- Cross piece at the front of a gait trainer's floor frame. It ties two base rails together and carries the console pole.
- It lies on the floor. Datum: floor, midway between the rails; x to the rear, y across.
- Base rails, 80 wide and 30 mm high, butt against its rear edge at x 90, centred at y ±450.
- Two steel lugs, 30 mm high, stand against the same edge between y 360 and 410 on each side.
- A steel pole socket, 68 mm across, stands on top at x 0, y -450.
- The console weighs about 25 kg, centred some 270 mm from the socket.
- A sheet cover is held at the front edge by M5 screws at y -400, 0 and 400, 15 mm up.
- A terminal box stands on top, its M5 screws at x 0, y -235 and -65.
- Dry clinic floor, wiped daily. 60 a year.

The bar has to lie flat, take welds and hold a pole that leans outward. I saw it from 180 × 30 mm flat bar in S235, which welds readily, and drill and tap it.

Thirty millimetres matches the rails and lugs, so all of them sit on the floor with level tops. The length of 1,030 mm covers the rails' outer edges at y ±490 with 25 mm to spare.

The console's moment is 25 × 9.81 × 0.27 = 66 Nm. Across the flat section, with a modulus of 180 × 30² / 6 = 27,000 mm³, that is about 2.5 MPa, so strength doesn't set the size. The width gives the 68 mm socket 56 mm of plate on each side, and the bar's 44 kg help to keep the console steady.

Three M5 threads, 14 mm deep, enter the front edge for the cover. Two more, 12 mm deep, take the terminal box. None goes through to the floor side.

The model, in OpenSCAD:

```openscad
// Front bar.

$fn = 96;

BASE_RAIL = [80, 30];
FRONT_BAR = [180, 1030];
CONSOLE_TERMINALS = [150, 40, 30];
CONSOLE_TERMINALS_Y = -150;
BEAM_SCREWS_Y = [-400, 0, 400];
EAR = 10;
eps = 0.01;

// A blind hole from the origin down along -z, open at the top.
module hole(diameter, depth) {
    translate([0, 0, -depth])
        cylinder(d = diameter, h = depth + eps);
}

difference() {
    translate([-FRONT_BAR[0] / 2, -FRONT_BAR[1] / 2, 0])
        cube([FRONT_BAR[0], FRONT_BAR[1], BASE_RAIL[1]]);

    // Beam screws, into the side
    for (y = BEAM_SCREWS_Y)
        translate([-FRONT_BAR[0] / 2, y, BASE_RAIL[1] / 2])
            rotate([0, -90, 0])
                hole(5, 14);

    // Where the two screws of the console terminals go
    for (s = [-1, 1])
        translate([0, CONSOLE_TERMINALS_Y + s * (CONSOLE_TERMINALS[0] / 2 + EAR), BASE_RAIL[1]])
            hole(5, 12);
}
```
